A toy hand's finger has a first segment 40 mm long between its joints, and this is one of its two side plates. From the rear axis, the fork plate behind lies in the same plane: a round eye of 5.5 mm radius, an upper edge that reaches 10 mm ahead at 9 mm up, and a lower shoulder sloping 45° backward, which must stop this plate at 90° of curl. At the front axis it holds a 4 mm pin with 10 N, and must stop the next plate, whose lower shoulder slopes 40° forward from the vertical, at 80°. A 3 × 4 mm tenon arrives 26 mm ahead at axis height. The cover, 3 mm thick and 9 mm up, has a 12.92 × 2.92 mm slot centred 26.5 mm ahead, and a child must be able to take it off by hand. Each stop takes about 11 N. We need 240,000 a year.

Two stops, a pin and a removable cover all meet in one flat outline, which suits laser-cut 3 mm plywood.

The rear end is hollowed to a radius of 6.2 mm, 0.7 mm clear of the fork's eye. Its lower shoulder slopes 45° forward and meets the fork after 90°. The upper edge leaves 5° there, so it never touches when straight. In front, a shoulder at 40° gives the 80° stop, and a 3.92 mm hole grips the pin in an eye of 5.5 mm radius.

The cover needs a catch that holds and lets go. The front end of its 13 mm tab is a spring leg, 1.2 mm wide and 12.5 mm long between two slits, with a 0.4 mm hook above the cover. Snapping through bends it 0.4 mm for the hook and up to 0.23 mm more for the barb at the tab's rear, so up to 0.63 mm, about 0.7 % strain. Birch breaks not far above that, so snap a few covers on and off before the run. A fingernail pushes it back.

The model, in CadQuery:

```python
"""First cheek."""

from math import atan2, radians, tan
import cadquery as cq

BOARD = 3  # the sheets are sorted to within 0.1, and the laser cuts to within 0.1
GRIP = 0.08  # a slot is so much smaller than its tab
BARB, BARB_L = 0.15, 1.2  # on both edges of a plain tab; here the front slit cuts one away, and the other brings the grip to 0.23, against a leg that gives
LEAD_IN = 0.5  # on the corners of each tab
LATCH_W, LATCH_L, LATCH_SLIT = 1.2, 12.5, 1.2  # a spring leg at the end of a tab, slim because it runs across the face grain; a fingernail frees it
CATCH, CATCH_PLAY, CATCH_LAND, CATCH_RISE = 0.4, 0.1, 0.3, 1.8  # its hook, over the board that it holds
PIN_D = 4
FORK_HOLE = PIN_D - GRIP
EYE_R = 5.5
EYE_GAP = 0.7
DROP = 12  # a pivot lies so far under the top of its cap
UNDER = DROP - BOARD
FIRST = 40
KNUCKLE_CURL = 90
SECOND_CURL = 80
KNUCKLE_LAP, JOINT_LAP = 10, 2  # a cap reaches so far over the next pivot
HEEL_RELIEF = 5  # degrees between the cheeks' upper shoulders when the caps butt
CHEEK_BELOW = 7
CHEEK_TAB = 13
CHEEK_TAB_BACK = 13.5
SPINE_BACK = 14
GUIDE_TENON = 4


def both_edges(edge):
    return [*edge, *[(-x, y) for x, y in reversed(edge)]]


def plate(points):
    return cq.Workplane("XY").polyline(points).close().extrude(BOARD)


def tab(x, y, width):
    """A tab that rises from (x, y), with lead-ins and barbs."""
    w, middle = width / 2, BOARD / 2
    edge = [(w, 0), (w, middle - BARB_L / 2), (w + BARB, middle), (w, middle + BARB_L / 2), (w, BOARD - LEAD_IN), (w - LEAD_IN, BOARD)]
    return plate(both_edges(edge)).translate((x, y, 0))


def latched_tab(body, x, y, width):
    """A tab whose front end is a spring leg, with a hook that snaps over the board."""
    front, top = x + width / 2, y + BOARD
    back, root, hook = front - LATCH_W, top - LATCH_L, top + CATCH_PLAY
    slits = (
        cq.Workplane("XY")
        .pushPoints([(back - LATCH_SLIT / 2, top), (front + LATCH_SLIT / 2, top)])
        .slot2D(2 * LATCH_L, LATCH_SLIT, 90)
        .extrude(BOARD)
    )
    leg = plate([(back, root), (front, root), (front, hook), (front + CATCH, hook), (front + CATCH, hook + CATCH_LAND), (front - CATCH_PLAY, top + CATCH_RISE), (back, top + CATCH_RISE)])
    return body.union(tab(x, y, width)).cut(slits).union(leg)


def slot(x, y, wide, high):
    """The slot or mortise that grips a tab of this size."""
    return cq.Workplane("XY").center(x, y).rect(wide - GRIP, high - GRIP).extrude(BOARD)


def disc(x, y, d):
    return cq.Workplane("XY").center(x, y).circle(d / 2).extrude(BOARD)


def heel(lap, lean, below):
    """The rear corners of a cheek: its lower shoulder stops the joint when curled; when it is straight, the caps butt."""
    return [(UNDER * tan(atan2(lap, UNDER) + radians(HEEL_RELIEF)), UNDER), (0, 0), (below * tan(radians(lean)), -below)]


def toe(pivot, lap, lean):
    """The front corners of a cheek or lug; the next cheek meets the lower shoulder."""
    return [(pivot - CHEEK_BELOW * tan(radians(lean)), -CHEEK_BELOW), (pivot, 0), (pivot + lap, UNDER)]


def fork_eye(body, pivot):
    """The eye of a cheek or lug, with the mortise for the cord guide behind it."""
    return (
        body.union(disc(pivot, 0, 2 * EYE_R))
        .cut(disc(pivot, 0, FORK_HOLE))
        .cut(slot(pivot - SPINE_BACK, 0, BOARD, GUIDE_TENON))
    )


length = FIRST
lap = KNUCKLE_LAP
lean = KNUCKLE_CURL / 2
next_lean = SECOND_CURL / 2

part = plate([*heel(lap, lean, CHEEK_BELOW), *toe(length, JOINT_LAP, next_lean)])
part = part.cut(disc(0, 0, 2 * (EYE_R + EYE_GAP)))
part = fork_eye(part, length)
part = latched_tab(part, length - CHEEK_TAB_BACK, UNDER, CHEEK_TAB)

result = part
```
